This block joins the last joint of a wafer robot to its ceramic blade and brings vacuum to it. Datum: the joint's axis and output face.

- Output: 45 mm across, six M3 threads on a 34 mm circle. In its middle the joint's input shaft, 18 mm across, stands 1 mm above the face and turns 50 times as fast.
- From below come a 10 mm cable tube, bonded in up to 7 mm high, and inside it, 1.4 mm ahead of the axis, a 4 mm vacuum pipe up to 11 mm.
- A 5 mm stop pin hangs 3.2 mm below the face, 33 mm behind the axis.
- Blade: 60 mm wide, 3 mm thick, from 65 mm ahead; its underside at most 20 mm up. Its vacuum port is 89 mm ahead, recessed 0.2 mm, for an O-ring with a 2 mm cord. Four M4 clamp screws stand round it, 30 × 40 mm apart.
- A sensor on one side, 89 mm ahead: two M3 screws, 14 mm apart, 9 mm below the blade's underside. Its 2 mm lead goes down the cable tube, beside the vacuum pipe.
- Worst load: 2.75 kg, 345 mm ahead.
- Clean room, -80 kPa, 60 a year.

Vacuum has to get from the axis to a port 89 mm ahead without a loose hose. A 2.5 mm passage, gun drilled from the front end and plugged there with a sealed set screw, does that inside the block.

The passage sets the height. At 18 mm, it has 3.75 mm of metal above it, 2.4 mm at the O-ring's seat, and 3.75 mm down to the cable tube's socket. The load asks for far less: 27 N × 271 mm / 2,800 mm³ = 2.6 MPa at the first clamp screws.

- **Joint:** a collar 2.5 mm high centres the block on the output with 0.04 mm of play. The six screws are turned 30° from the middle line, so the passage runs between them. Their heads are sunk.
- **O-ring seat:** 1.35 mm deep. With the port's 0.2 mm, the cord is squeezed by 0.45 mm, or 22%.
- **Neck:** 60 mm wide like the blade, which lies flat on it.

Aluminium 6061, milled in the vise and anodised, keeps the moving hand light.

The part in CadQuery (millimetres):

```python
"""Wrist block."""

import cadquery as cq

PITCH = {3: 0.5, 4: 0.7}
CLEAR = {3: 3.4}
COUNTERBORE = {3: 6.2}
LEAD_IN = 0.5
PILOT_PLAY = 0.04
PIN_GRIP = 0.02

GEAR_OUTPUT = (45, 19, 34, 6, 3)  # diameter, height, bolt circle, screws, thread
GEAR_SHAFT = (18, 14)  # diameter, bore
COLLAR = (5, 2.5)
WRIST_BLOCK = (80, 115, 18)
BLADE = (65, 430, 125, 3)
BLADE_CLAMP = (48, 60, 4)
BLADE_NECK = 60
CLAMP_X = BLADE[0] + BLADE_CLAMP[0] / 2
CLAMP_SCREW = (4, 16)  # thread, length
BOND_LINE = 0.1
WRIST_PLUG, WRIST_PASSAGE, WRIST_SOCKET = (3, 4), (2.5, WRIST_BLOCK[1] - 2), 8
PASSAGE_Z = 13
BLADE_RING = (3, 2, 1.35)
WAFER_SENSOR = (32, 22, 8)
WAFER_SENSOR_AT = (WRIST_BLOCK[1] - 26, BLADE_NECK / 2, WRIST_BLOCK[2] / 2)  # it looks along the blade at the wafer's edge
WAFER_SENSOR_SCREW = (3, 12)  # thread, length
SENSOR_WAY, SENSOR_WAY_X = 2.4, -3
STOP_PIN = (5, 14)
STOP_PIN_OUT = 3.2
STOP_TRACK = 33  # the pin's radius
CABLE_TUBE = 10
VACUUM_PIPE, VACUUM_PIPE_X = 4, 1.4  # diameter, and how far ahead of the axis it stands
GLUE_GAP = 0.02

d, length, high = WRIST_BLOCK

wrist = (
    cq.Workplane("XY")
    .circle(d / 2)
    .extrude(high)
    .union(
        cq.Workplane("XY")
        .box(length, BLADE_NECK, high, centered=(False, True, False))
        .edges("|Z and >X")
        .fillet(4)
    )
)
neck_x = ((d / 2) ** 2 - (BLADE_NECK / 2) ** 2) ** 0.5
wrist = (
    wrist.edges("|Z")
    .edges(cq.selectors.BoxSelector((neck_x - 1, -BLADE_NECK, -1), (neck_x + 1, BLADE_NECK, high + 1)))
    .fillet(12)
)

# A collar centres the block on the wrist's reducer; inside it is the seat of the cable tube, beside it that of the stop pin.
wall, collar_high = COLLAR
inner, outer = (GEAR_OUTPUT[0] + PILOT_PLAY) / 2, GEAR_OUTPUT[0] / 2 + wall
collar = (
    cq.Workplane("XZ")
    .polyline([
        (inner + LEAD_IN, -collar_high),
        (outer, -collar_high),
        (outer, 0),
        (inner, 0),
        (inner, -collar_high + LEAD_IN),
    ])
    .close()
    .revolve(360, (0, 0), (0, 1))
)
wrist = wrist.union(collar)

bottom = cq.Workplane("XY")
wrist = (
    wrist.cut(bottom.circle((GEAR_SHAFT[0] + 4) / 2).extrude(2))
    .cut(bottom.circle((CABLE_TUBE + GLUE_GAP) / 2).extrude(WRIST_SOCKET))
    .cut(
        cq.Workplane("XY", origin=(-STOP_TRACK, 0, -STOP_PIN_OUT))
        .circle((STOP_PIN[0] - PIN_GRIP) / 2)
        .extrude(2 * STOP_PIN[1])
    )
)

# vacuum, from the axis to the blade
front = cq.Workplane("YZ", origin=(length, 0, PASSAGE_Z))
outlet = cq.Workplane("XY", origin=(CLAMP_X, 0, high))
wrist = (
    wrist.cut(front.circle(WRIST_PASSAGE[0] / 2).extrude(-WRIST_PASSAGE[1]))
    .cut(bottom.moveTo(VACUUM_PIPE_X, 0).circle((VACUUM_PIPE + BOND_LINE) / 2).extrude(PASSAGE_Z + 2))
    .cut(outlet.circle(2 / 2).extrude(-(high - PASSAGE_Z)))
    .cut(outlet.circle(BLADE_RING[0] / 2 + BLADE_RING[1]).extrude(-BLADE_RING[2]))
    .cut(bottom.moveTo(SENSOR_WAY_X, 0).circle(SENSOR_WAY / 2).extrude(high))
)

# Tapped holes for the plug and the wafer sensor
m, screw = WRIST_PLUG
wrist = wrist.cut(front.circle(m / 2).extrude(-(screw + 3 * PITCH[m])))

m, screw = WAFER_SENSOR_SCREW
wrist = wrist.cut(
    cq.Workplane("XZ", origin=WAFER_SENSOR_AT)
    .pushPoints([(-7, 0), (7, 0)])
    .circle(m / 2)
    .extrude(screw - (WAFER_SENSOR[2] - 2) + 3 * PITCH[m])
)

# Clearance holes for the reducer's output screws, counterbored above the heads' seats
_, _, bolt_circle, count, m = GEAR_OUTPUT
grip = 15 - m
wrist = wrist.cut(
    bottom.polarArray(bolt_circle / 2, 180 / count, 360, count).circle(CLEAR[m] / 2).extrude(high)
).cut(
    cq.Workplane("XY", origin=(0, 0, grip))
    .polarArray(bolt_circle / 2, 180 / count, 360, count)
    .circle(COUNTERBORE[m] / 2)
    .extrude(high)
)

# Tapped holes for the blade clamp
m, screw = CLAMP_SCREW
wrist = wrist.cut(
    outlet.rarray(30, 40, 2, 2)
    .circle(m / 2)
    .extrude(-(screw - (BLADE_CLAMP[2] + BLADE[3]) + 3 * PITCH[m]))
)

result = wrist
```
